- The standing arm of a two-jaw gripper. Datum: the gear motor's front face and its shaft's axis.
- Four M6 threads in that face, 14 mm deep, on a 62 mm circle; they lie at 73°, 163°, 253° and 343° from the jaw's direction.
- A turning shaft of 25 mm passes through; its key's corners reach a radius of 16 mm.
- A second jaw turns just ahead, its rear face 22 mm from the datum.
- A 25 mm square steel finger is welded to the front, 160 mm from the axis.
- The grip force, 1,000 N at most, acts across the jaw, up to 175 mm ahead of the datum.
- Spatter, heat and knocks from steel parts.
- Quantity: 20 a year.

The finger is welded on, so the jaw is weldable S355, laser cut from 20 mm plate. That fills the 22 mm of room but for a 2 mm running gap.

An arm 25 mm wide leaves a round hub of 41 mm radius. At the hub's edge the grip force bends it with 1,000 × 119 N mm, or 57 MPa. Since the force acts far ahead of the plate, it also twists the arm with 165 N m, about 75 MPa in shear. Together that is some 140 MPa, well under the steel's yield.

The screw heads would foul the second jaw, so they sit in 7 mm deep counterbores, 1 mm below the face. M6 × 25 screws then hold 12 mm in the motor. The 33 mm centre hole clears the key's corners by 0.5 mm. The arm ends flush with the finger, which gives the weld a plain outline.

CAD program (CadQuery, mm):

```python
"""Fixed jaw."""

import cadquery as cq

LEAD = 0.5  # lead-in chamfer of seats, spigots and shaft ends
CLEAR = {3: 3.4, 4: 4.5, 5: 5.5, 6: 6.6, 8: 9, 10: 11, 12: 13.5, 16: 17.5, 20: 22}

JAW_T = 20
JAW_REACH = 160
JAW_BAR = 25
JAW_ANGLES = (-28, 108)
JAW_SHAFT = 25

bar = cq.Workplane("XY").box(JAW_REACH + JAW_BAR / 2, JAW_BAR, JAW_T, centered=(False, True, False))
jaw = cq.Workplane("XY").circle(41).extrude(JAW_T).union(bar)

# way for the shaft and its key
jaw = (
    jaw.faces(">Z")
    .workplane(origin=(0, 0, 0))
    .hole(JAW_SHAFT + 8)
    .faces(">Z")
    .edges("%CIRCLE")
    .edges(cq.selectors.RadiusNthSelector(0))
    .chamfer(LEAD)
)

# screws and their seats
jaw = (
    jaw.faces(">Z")
    .workplane(origin=(0, 0, 0))
    .polarArray(31, 45 - JAW_ANGLES[0], 360, 4)
    .cboreHole(CLEAR[6], 11, 7)
)

result = jaw
```
